Three of these join the two long tubes of a machine base, so the shop makes 240 a year. Heights are from the floor, x from the base's centre line.

The tubes' inner faces stand at x = ±133.5, from 45 to 134 mm high. An endless toothed belt, 20 mm wide, runs along the base at x = 27 to 47. Its lower run lies 31 to 41 mm high and its upper run above 151. It must go in and out with the frame welded up.

At one bar, the drive's bearing plate stands against the face at x = 1 to 20 and takes two M10 screws at x = 10.5, 66 and 92 mm high. The belt pulls there with up to 2 kN, along the base, 96 mm high. At the bar at the other end, the lug that holds the belt's idler is welded to the face at x = 11 to 20.5, from 54 to 105 mm high, and takes the same pull. A cable is tied down across the top. Keep 5 mm off the floor.

A straight bar between the tubes would stand between the belt's two runs, and the endless belt could not go in or out with the frame welded up. This one dips under the belt and is open above, and the endless belt drops in.

It is laser-cut from 19.05 mm S235 and tumbled, because a cable lies on it. The body is 50.8 mm deep, from 54 to 104.8 mm high. The dip comes down to 8 mm. The slot is 32 mm wide where the belt runs, with its floor at 27 mm, 4 mm below the belt. Higher up it narrows to 24 mm, because a lip reaches out to x = 30 and stiffens the bar beside the bearing plate's screws. Corners have 5 mm radii.

The neck under the slot is 19 x 19 mm. If half the pull crosses it, 1,000 N x 79 mm twists it with 79,000 / (0.208 x 19³) = 55 MPa. The same 1,000 N, held by the tube 112 mm from the slot's near side, also bends it sideways with up to 112,000 / (19³ / 6) = 98 MPa. Together they make √(98² + 3 x 55²) = 137 MPa, and S235 of this thickness yields at 225 MPa. All three bars have the two 11 mm holes, so they are one piece.

The part in FreeCAD (millimetres):

```python
"""Cross bar. It dips under the endless belt, whose lower run drops into its slot from above.

The solid's z counts from the underside of the bar's body, 54 mm above the floor.
"""

import FreeCAD as App
import Part
from FreeCAD import Vector

Y = Vector(0, 1, 0)
P19 = 19.05
CLEAR = {3: 3.4, 4: 4.5, 5: 5.5, 6: 6.6, 8: 9, 10: 11, 12: 13.5}
BEAM = 88.9
BEAM_X = 178
CROSS_Z0 = 54
CROSS_H = 50.8
DIP_X, DIP_Z0 = (4, 72), 8  # where the cross bars pass under the travel belt
BELT_WAY_X, BELT_WAY_Z, BELT_WAY_LIP, BELT_WAY_R = (22, 54), 27, 8, 5  # the belt's slot in them; the lip stiffens the bar beside the drive's bearing plate and the idler's lug
TRAVEL_X = 1
TRAVEL_BOLTS = [(TRAVEL_X + P19 / 2, z) for z in (66, 92)]

half, dip, floor, (x0, x1) = BEAM_X - BEAM / 2, CROSS_Z0 - DIP_Z0, BELT_WAY_Z - CROSS_Z0, BELT_WAY_X
plate = [(-half, 0), (DIP_X[0] - dip, 0), (DIP_X[0], -dip), (DIP_X[1], -dip), (DIP_X[1] + dip, 0), (half, 0), (half, CROSS_H),
         (x1, CROSS_H), (x1, floor), (x0, floor), (x0, -BELT_WAY_LIP), (x0 + BELT_WAY_LIP, 0), (x0 + BELT_WAY_LIP, CROSS_H), (-half, CROSS_H)]
outline = Part.makePolygon([Vector(x, -P19 / 2, z) for x, z in plate + plate[:1]])
p = Part.Face(outline).extrude(Vector(0, P19, 0))
p = p.makeFillet(BELT_WAY_R, [e for e in p.Edges if e.BoundBox.YLength > P19 / 2 and abs(e.CenterOfMass.x) < half - 1])

for x, z in TRAVEL_BOLTS:
    p = p.cut(Part.makeCylinder(CLEAR[10] / 2, P19 + 2, Vector(x, -P19 / 2 - 1, z - CROSS_Z0), Y))

result = p
Part.show(result)
```
